Needed: the piece that closes the top of a shallow jewellery box, and again its bottom; 40,000 a year in all.

- The two side walls are 68 mm deep and their inner faces are 276 mm apart. Each has a rebate at its end, 12 mm high and 6 mm deep, open to front and rear, in which this piece is glued.
- The back panel with its lining is 4 mm thick. Its outer face lies 5 mm inside the box's rear edge, and it reaches 5.5 mm past this piece's inner face. It is glued there to keep the box square.
- At the bottom the piece is also a tray floor, with up to 10 N on it.
- The outer face and the front edge are seen and touched. Dry rooms.

The side walls' rebates settle the outline: 276 + 2 x 6 = 288 mm long, 68 mm deep and 12 mm thick, to finish flush with their ends. In MDF that is a sawn board. Strength does not decide anything: 10 N at mid-span gives 690 N mm on a section of 1,632 mm³, or 0.4 MPa.

One groove takes the back. It is 4.3 mm wide, which leaves 0.3 mm for glue around panel and lining, and it starts 5 mm from the rear edge. At 6 mm deep it gives the panel 0.5 mm of room at its edge and keeps half the board's thickness behind it. It runs right through, so the router needs no stopped cut; the side walls cover its ends.

The long edges are eased 1 mm for the hand and for the paint. With no other features, the same piece serves at top and bottom, turned over.

The model, in OpenSCAD:

```openscad
// End wall.

$fn = 96;

EDGE_R = 1; // eased edges of the boards
PLAY = 0.3; // room for glue in grooves and housings
WIDTH = 300;
DEPTH = 68;
WALL = 12;
HOUSING = 6; // depth of rebates and grooves
BACK_T = 3;
BACK_INSET = 5;
LINING_T = 1;
INNER_W = WIDTH - 2 * WALL;
END_L = INNER_W + 2 * HOUSING;
GROOVE_W = BACK_T + LINING_T + PLAY;
GROOVE_Y = DEPTH / 2 - BACK_INSET - GROOVE_W / 2;
eps = 0.01;

// A strip along x with eased edges, its upper face on z = 0.
module board(length, width, thickness) {
    rotate([90, 0, 90])
        linear_extrude(length, center = true)
            offset(r = EDGE_R)
                offset(delta = -EDGE_R)
                    translate([-width / 2, -thickness])
                        square([width, thickness]);
}

// the back's groove
module groove() {
    translate([-END_L / 2 - eps, GROOVE_Y - GROOVE_W / 2, -HOUSING])
        cube([END_L + 2 * eps, GROOVE_W, HOUSING + eps]);
}

difference() {
    board(END_L, DEPTH, WALL);
    groove();
}
```
